Three supports on a tablet press's body carry each powder feeder, and each takes a levelling screw with which the feeder is set 0.05 to 0.1 mm above the turning table. Heights count from the body's machined top, a 20 mm thick plate with a through M12 thread: the deck has a 25 mm hole from 100 to 103 mm, the M16 × 1.5 levelling screw reaches down to 122 mm, and its head starts at 160 mm, with a lock nut 8 mm high and 24 mm across flats beneath it. Besides its share of the feeder's weight, a support takes 3 N m of paddle drive / 0.369 m between supports = 8 N sideways at 176 mm; there is oil below the deck and powder above, and 240 are needed a year.

The height follows from the levelling screw. With the pillar's top at 147 mm, the lock nut ends at 155 mm and leaves 5 mm below the screw's head for lowering the feeder. The M16 × 1.5 hole is 32 mm deep and ends 7 mm below the screw's tip, which leaves the screw room to go down.

A diameter of 24 mm passes the deck's hole with 0.5 mm all round, leaves a 4 mm wall round the thread and supports the nut nearly out to its flats. As a plain bar it bends by only 8 × 176³ / (3 × 200,000 × 16,286) = 0.004 mm at the feeder's height. Left open, the 0.5 mm gap in the deck would let powder fall into the oil below, so each pillar gets a silicone O-ring 23 × 3 mm, pushed down it onto the deck before the levelling screw goes in. Stretched onto the 24 mm bar, the ring stays in place and touches the deck on a 27 mm circle, outside the 25 mm hole.

At the foot, an 18 mm long M12 stud stays within the 20 mm plate. A relief behind its thread lets the 24 mm shoulder seat flat on the machined top, which holds the pillar upright once it is tight. A plain round bar would give a spanner no hold for that, and loosening the lock nut could unscrew the pillar from the body. It therefore has two flats 22 mm apart, from 125 to 137 mm, where a spanner reaches them above the deck. They leave a 3 mm wall round the M16 thread.

It is turned from 304 bar, milled at the flats and polished, since its upper end stands in the powder room and gets wiped down.

The part in build123d (millimetres):

```python
"""Feeder pillar."""

from build123d import *

ADD = Mode.ADD
CUT = Mode.SUBTRACT
HERE = [Location()]
BODY_TOP = 935
PILLAR_TOP = 1082
FLATS = 22  # across the spanner flats
FLATS_Z = (125, 137)  # from the body's top


def outline(plane, points):
    """A closed sketch through points (u, v), or (u, v, radius) where the corner is rounded."""
    with BuildSketch(plane) as sketch:
        with BuildLine():
            Polyline(*[p[:2] for p in points], close=True)
        make_face()
        for u, v, r in (p for p in points if len(p) == 3):
            fillet(sketch.vertices().sort_by_distance((u, v, 0))[0], r)
    return sketch.sketch


def boss(d, z0, z1, at=HERE, mode=ADD):
    """A cylinder from z0 to z1 at each point or place."""
    with Locations(*at), Locations((0, 0, (z0 + z1) / 2)):
        Cylinder(d / 2, abs(z1 - z0), mode=mode)


def bore(d, z0, z1, at=HERE):
    boss(d, z0, z1, at, CUT)


def turned(profile, mode=ADD):
    """A profile (r, z) revolved about z."""
    revolve(outline(Plane.XZ, profile), Axis.Z, mode=mode)


def stepped(start, *steps, hole=0, edge=0.5):
    """A shaft or sleeve along z from start, through steps (diameter, end), with chamfered ends."""
    profile, z = [], start
    for d, end in steps:
        profile, z = profile + [(d / 2, z), (d / 2, end)], end
    r0, r1, h = profile[0][0], profile[-1][0], hole / 2
    inside = [(h + edge, z), (h, z - edge), (h, start + edge), (h + edge, start)] if hole else [(0, z), (0, start)]
    turned([(r0 - edge, start), (r0, start + edge), *profile[1:-1], (r1, z - edge), (r1 - edge, z), *inside])


def relief(d, pitch, end):
    """The step of a thread's run-out groove, DIN 76."""
    return d - 1.5 * pitch, end


length = PILLAR_TOP - BODY_TOP
with BuildPart() as p:
    stepped(-18, (12, -3), relief(12, 1.75, 0), (24, length), edge=1)  # an O-ring 23 x 3 closes the deck's gap round it
    bore(16, length - 32, length)  # M16 x 1.5
    for s in (-1, 1):  # spanner flats
        with Locations((s * (FLATS / 2 + 5), 0, sum(FLATS_Z) / 2)):
            Box(10, 30, FLATS_Z[1] - FLATS_Z[0], mode=CUT)

result = p.part
```
